Twenty of these a year carry the tyres of a small indoor rover. Sizes run from the wheel's middle plane.

The tyre is 64 x 26 mm, with a sponge liner 16 wide. Its beads have a free bore of 46.4 and lie between 9.6 and 11.8 on both sides. The wheel goes straight onto a geared motor's shaft, 5 in diameter, which ends 4.5 inboard; its last 6 mm have two flats, 3 apart. The motor's boss reaches to 13 inboard, and its screw heads to 12.1 inboard within a radius of 22. The motor gives at most 0.034 N m, and the floor pushes up with up to 15 N. The wheel must not creep along the shaft, and must come off with hand tools.

A loose bore would make the wheel wobble, so I print the hub to suit this shaft: 5.2 round and 3.2 over the flats. The flats carry the torque. An M3 set screw in a trapped nut presses the shaft onto the far flat, which takes up the play and stops creep. The bore's floor sets the wheel's position. The key passes through a 4.2 hole in the barrel, under the tyre, so the tyre must come off first.

The bead seats are 47.4 across, which stretches the beads by 1 mm in diameter. Humps 0.6 high stop them from sliding inward. The rim ends 11.8 inboard, 0.3 clear of the motor's screw heads.

Five spokes, 2 thick, lie near the outer face, each with a rib behind it down to the hub. PETG is printed with the inner face on the bed, so bore and barrel come out round; the spokes need supports behind them.

The model, in CadQuery:

```python
"""Rim."""

import math

import cadquery as cq

M3_CLEAR = 3.4
NUT_AF = 5.5
NUT_H = 2.4
NUT_PLAY = 0.15
WHEEL_R = 32
TRACK = 105  # between the middle planes of the two wheels
BEAD_R = 23.7
BEAD_Z = 9.6
RIM_FACE, LIP_R, WELL_R, WELL_WALL, LEDGE_Z = 11.8, 22, 19.5, 1.7, 6.8
SPOKES = 5
SPOKE_FACE = 8.5
SPOKE_T = 2
SPOKE_TIP = 6
VALLEY_R = 11
DISH_R, DISH_FLOOR_R = 9.3, 5.4
HUB_R, HUB_CORE_R, HUB_PLAY, HUB_LEAD, RIB_T, RIB_Z = 5, 1, 0.2, 0.5, 1.4, 1.5
HUB_NUT_X = 6.6
HUB_LUG_X = 9.4
HUB_LUG_TOP = -2.4
KEY_HOLE = 4.2
EAR_T = 1
SHAFT_D, SHAFT_AF, SHAFT_L, FLAT_L = 5, 3, 10, 6
WIDTH = 70
EAR_BOSS_OUT = 2
SIDES = (-1, 1)
MOTOR_FACE = WIDTH / 2 + EAR_BOSS_OUT + EAR_T  # from the rover's middle
SHAFT_END = MOTOR_FACE + SHAFT_L - TRACK / 2  # from the wheel's middle
SET_SCREW_Z = SHAFT_END - FLAT_L / 2


def turned(points):
    """A profile of (radius, z) points, revolved about the wheel's axis."""
    return cq.Workplane("XZ").polyline(points).close().revolve(360, (0, 0, 0), (0, 1, 0))


back, well = SPOKE_FACE - SPOKE_T, WELL_R + WELL_WALL
hump = [(BEAD_R, BEAD_Z), (BEAD_R + 0.6, BEAD_Z - 0.6), (BEAD_R + 0.6, BEAD_Z - 1), (BEAD_R, BEAD_Z - 1.6)]
rim = turned([
    (LIP_R, RIM_FACE), (LIP_R, LEDGE_Z), (WELL_R + 0.5, LEDGE_Z), (WELL_R, LEDGE_Z - 0.8), (WELL_R, -4), (LIP_R, -7), (LIP_R, -RIM_FACE), (BEAD_R, -RIM_FACE),
    *[(r, -z) for r, z in hump], (BEAD_R, -6.2), (well, -3.2), (well, 2.8), (BEAD_R, 5.3), *reversed(hump), (BEAD_R, RIM_FACE),
])

# the star of spokes
corners = [(LIP_R + 0.6, -SPOKE_TIP), (LIP_R + 0.6, SPOKE_TIP), (VALLEY_R, 180 / SPOKES)]
star = (
    cq.Workplane("XY", origin=(0, 0, back))
    .polyline([
        (r * math.cos(math.radians(a + 360 * k / SPOKES)), r * math.sin(math.radians(a + 360 * k / SPOKES)))
        for k in range(SPOKES) for r, a in corners
    ])
    .close()
    .extrude(SPOKE_T)
    .edges("|Z")
    .filter(lambda e: math.hypot(e.Center().x, e.Center().y) < WELL_R)
    .fillet(4)
)
rim = rim.union(star)

# hub, and a rib behind each spoke
hub = turned([(0, back), (0, -RIM_FACE), (HUB_R, -RIM_FACE), (HUB_R, back + HUB_R - DISH_R - 1), (DISH_R + 1, back)])
lug = (
    cq.Workplane("XY", origin=(0, 0, -RIM_FACE))
    .center(HUB_LUG_X / 2, 0)
    .rect(HUB_LUG_X, 2 * HUB_R)
    .extrude(HUB_LUG_TOP + RIM_FACE)
)
ribs = (
    cq.Workplane("XY", origin=(0, 0, RIB_Z))
    .polarArray((HUB_R + WELL_R) / 2, 0, 360, SPOKES)
    .rect(WELL_R - HUB_R + 1, RIB_T)
    .extrude(back - RIB_Z)
)
rim = rim.union(hub).union(lug).union(ribs)

dish_w, dish_h = DISH_R - DISH_FLOOR_R, SPOKE_FACE - back
dish_arc_r = (dish_w**2 + dish_h**2) / (2 * dish_h)
half_angle = math.atan2(dish_h, dish_w)
dish = (
    cq.Workplane("XZ")
    .moveTo(DISH_R, SPOKE_FACE)
    .lineTo(0, SPOKE_FACE)
    .lineTo(0, back + 0.3)
    .lineTo(DISH_FLOOR_R, back + 0.3)
    .lineTo(DISH_FLOOR_R, back)
    .threePointArc(
        (DISH_FLOOR_R + dish_arc_r * math.sin(half_angle), back + dish_arc_r * (1 - math.cos(half_angle))),
        (DISH_R, SPOKE_FACE),
    )
    .close()
    .revolve(360, (0, 0, 0), (0, 1, 0))
)
rim = rim.cut(dish)

# bore for the 28BYJ-48's shaft, which ends on its floor; the set screw presses it onto the far flat
r, far, near, step = (SHAFT_D + HUB_PLAY) / 2, -SHAFT_AF / 2, SHAFT_AF / 2 + HUB_PLAY, SHAFT_END - FLAT_L + HUB_PLAY
rim = rim.cut(turned([
    (0, -RIM_FACE), (r + HUB_LEAD, -RIM_FACE), (r, HUB_LEAD - RIM_FACE), (r, SHAFT_END), (HUB_CORE_R, SHAFT_END),
    (HUB_CORE_R, RIB_Z + HUB_CORE_R), (0, RIB_Z + 2 * HUB_CORE_R),
]))
for s, flat in zip(SIDES, (far, near)):
    rim = rim.union(
        cq.Workplane("XZ")
        .polyline([(flat + s * HUB_LEAD, step), (s * (r + 0.2), step), (s * (r + 0.2), SHAFT_END), (flat, SHAFT_END), (flat, step + HUB_LEAD)])
        .close()
        .extrude(r, both=True)
    )

# the nut's slot, the screw's hole, and the key's way through the barrel, which the tyre covers
nut_r = NUT_AF / 2 + NUT_PLAY
nut_side = nut_r / math.sqrt(3)
slot = (
    cq.Workplane("YZ", origin=(HUB_NUT_X, 0, SET_SCREW_Z))
    .polyline([(-nut_r, -RIM_FACE), (nut_r, -RIM_FACE), (nut_r, nut_side), (0, 2 * nut_side), (-nut_r, nut_side)])
    .close()
    .extrude(-NUT_H - HUB_PLAY)
)
rim = rim.cut(slot)
for d, start in ((M3_CLEAR, 0), (KEY_HOLE, HUB_LUG_X)):
    rim = rim.cut(cq.Workplane("YZ", origin=(start, 0, SET_SCREW_Z)).circle(d / 2).extrude(WHEEL_R))

result = rim
```
